A long steel air nozzle, 6 mm outside, joins the nylon head of a blow gun through this fitting, which must hold it steady against 7 N sideways at a tip 500 mm out. Measured forward from the head's face, an M12 x 1 nut sits from 0.8 mm and clamps a compression olive (8.4 mm across, 5 mm long, 30° flanks, 6.4 mm ends) centred at 10.1 mm; behind the face the nylon is 19 mm across for 14.5 mm, then tapers over about 5 mm to 10.8 mm, and a 5.4 mm air bore begins 20 mm back. It carries 10 bar and the nut's spanner torque at -10 to 60 °C, and 50,000 a year are needed.

The side force makes about 7 × 0.5 = 3.5 N·m at the joint, too much to leave to the olive alone. The tube's root therefore sits in a 6.1 mm socket, 16 mm deep, and bottoms on a 5.5 mm air bore. Just outside the head, the 10.6 mm thread relief has a section modulus of 104 mm³ and sees about 34 MPa.

Brass C360, turned in one chucking, suits the thread and the sealing cone. The cone opens to 8 mm at the front and wedges the olive.

The head is moulded round the rear. Two 14 mm bands, knurled against the nut's torque, leave 2.5 mm of nylon, and the groove between them takes the pull. The last 5 mm slims to 7.8 mm, because the nylon narrows to 10.8 mm there. The thread stops 1 mm short of the front face, to clear the end of the nut's thread.

The model, in FreeCAD:

```python
"""Outlet spigot."""

from math import radians, tan
import FreeCAD as App
import Part
from FreeCAD import Vector

OUTLET_THREAD = 12
SPIGOT_FACE = 9
SPIGOT_NOSE = 10.6
SPIGOT_RELIEF = 1.5
SPIGOT_THREAD_END = 8
SPIGOT_D, SPIGOT_NECK, SPIGOT_SUNK, SPIGOT_BANDS = 14, 12, 20, [(-11, -8), (-5, -2)]
SPIGOT_STEP, SPIGOT_END_D = -15, 7.8  # the slim end keeps the nylon thin behind the boss
SOCKET_D, PILOT, SPIGOT_BORE = 6.1, 16, 5.5  # the tube bottoms in a socket, which takes its side loads
OLIVE_ANGLE = 30
CONE_D = 8


def slope(degrees):
    return tan(radians(degrees))


def banded(neck, d, start, end, bands):
    # The outside of a moulded-in bush: plain ends, and two bands with a groove between them, whose knurl is drawn plain
    return [(neck, start), *[corner for a, b in bands for corner in ((neck, a), (d, a), (d, b), (neck, b))], (neck, end)]


SPIGOT_OUTSIDE = [(SPIGOT_END_D, -SPIGOT_SUNK), (SPIGOT_END_D, SPIGOT_STEP), *banded(SPIGOT_NECK, SPIGOT_D, SPIGOT_STEP, 0, SPIGOT_BANDS)]
SPIGOT_SCREW = [(SPIGOT_NOSE, SPIGOT_FACE), (SPIGOT_NOSE, SPIGOT_THREAD_END + (OUTLET_THREAD - SPIGOT_NOSE) / 2),
                (OUTLET_THREAD, SPIGOT_THREAD_END), (OUTLET_THREAD, SPIGOT_RELIEF)]
SPIGOT_TURNED = [*SPIGOT_OUTSIDE, (SPIGOT_NOSE, 0), (SPIGOT_NOSE, SPIGOT_RELIEF), *SPIGOT_SCREW[::-1]]


def cone_length(large, small):
    return (large - small) / 2 / slope(OLIVE_ANGLE)


SOCKET = [(CONE_D, SPIGOT_FACE), (SOCKET_D, SPIGOT_FACE - cone_length(CONE_D, SOCKET_D)), (SOCKET_D, SPIGOT_FACE - PILOT)]
outline = [*SPIGOT_TURNED, *SOCKET, (SPIGOT_BORE, SPIGOT_FACE - PILOT), (SPIGOT_BORE, -SPIGOT_SUNK)]

points = [Vector(d / 2, 0, z) for d, z in outline]
profile = Part.Face(Part.makePolygon([*points, points[0]]))
result = profile.revolve(Vector(0, 0, 0), Vector(0, 0, 1), 360)
Part.show(result)
```
